Hanging from a rotating bar, this part carries a sprung tip that presses on a dial and drives it round. The datum is the bar's underside; the bar is 10 mm thick with an M8 thread through it, and the part must end 104 mm below. Its lower end guides a brass plunger, whose 4.9 mm stem is 27 long, reaches 22 mm in at work and moves from 2 mm further out to 5 mm further in. A 2 mm pin across, in the stem's slot, keeps the plunger in. Above the stem sits a spring, 4.5 mm across and 18 long at work. A silicone cap of 8.5 mm bore slides over the end. The tip, 12.5 mm lower, normally sees at most 8 N sideways; if caught, 200 N, and this part must then survive. It runs day and night; 60 a year.

The cap's bore limits the outside to about 8 mm and the bar asks for M8, so one 8 mm bright bar serves both without a shoulder. It is 113.5 mm long, threaded for 20 mm, which leaves room for a lock nut under the bar.

The hard case is a caught tip. Below a 6.8 mm nut the lever is about 110 mm, and the thread's root is 6.5 mm across: 200 x 110 / 27 = 815 MPa. Soft stainless would bend, so I take 420 steel, hardened to 48 HRC. That also resists wear from the plunger.

- The lower end is reamed to 5 mm, 28 deep: 22 of guide, 5 of travel and 1 spare.
- Beyond it a 4.75 mm bore, to 40 mm depth, keeps the thin spring straight.
- The 2 mm pin hole lies 2.5 mm from the end, where the cap covers it at work.

Turning and cross-drilling come before hardening.

The model, in OpenSCAD:

```openscad
// Rod. Hardened; its lower end guides the plunger and holds the spring.
//
// The origin is at the middle of the lower end, with z up; the bar's underside is at z = 104.

$fn = 96;

EDGE = 0.8;  // outer chamfer at both ends of the rod
DECK_TOP = 384;
SEAT_EDGE = 0.3;
HEAD_Z = 514;
BAR_T = 10;
ROD_D = 8;
TIP_FLOOR = 2;
PLUNGER_D = 5;
PLUNGER_GUIDE = 22;
PLUNGER_HEAD = 5.5;
PLUNGER_IN = 5;
CROSS_PIN_D = 2;
CROSS_PIN_AT = 2.5;
SPRING_L = 18;
ROD_BORE = [PLUNGER_D, PLUNGER_GUIDE + PLUNGER_IN + 1];  // diameter, depth
SPRING_BORE = [4.75, PLUNGER_GUIDE + SPRING_L];
DIAL_H = 13.5;
TIP_Z = DECK_TOP + DIAL_H;
ROD_Z = TIP_Z + TIP_FLOOR + PLUNGER_HEAD + PLUNGER_IN;
ROD_L = HEAD_Z + BAR_T - 0.5 - ROD_Z;
eps = 0.01;

// A blind hole up from z = 0, with an optional chamfer at its mouth.
module bore(d, depth, lead_in = 0) {
    translate([0, 0, -eps])
        cylinder(d = d, h = depth + eps);
    if (lead_in > 0)
        translate([0, 0, -eps])
            cylinder(r1 = d / 2 + lead_in + eps, r2 = d / 2, h = lead_in + eps);
}

module round_bar(d, length, edge) {
    rotate_extrude()
        polygon([
            [0, 0],
            [d / 2 - edge, 0],
            [d / 2, edge],
            [d / 2, length - edge],
            [d / 2 - edge, length],
            [0, length]
        ]);
}

difference() {
    round_bar(ROD_D, ROD_L, EDGE);
    bore(ROD_BORE[0], ROD_BORE[1], SEAT_EDGE);
    bore(SPRING_BORE[0], SPRING_BORE[1]);
    translate([0, 0, CROSS_PIN_AT])  // under the tip's skirt
        rotate([0, 90, 0])
            cylinder(d = CROSS_PIN_D, h = ROD_D + 2 * eps, center = true);
}
```
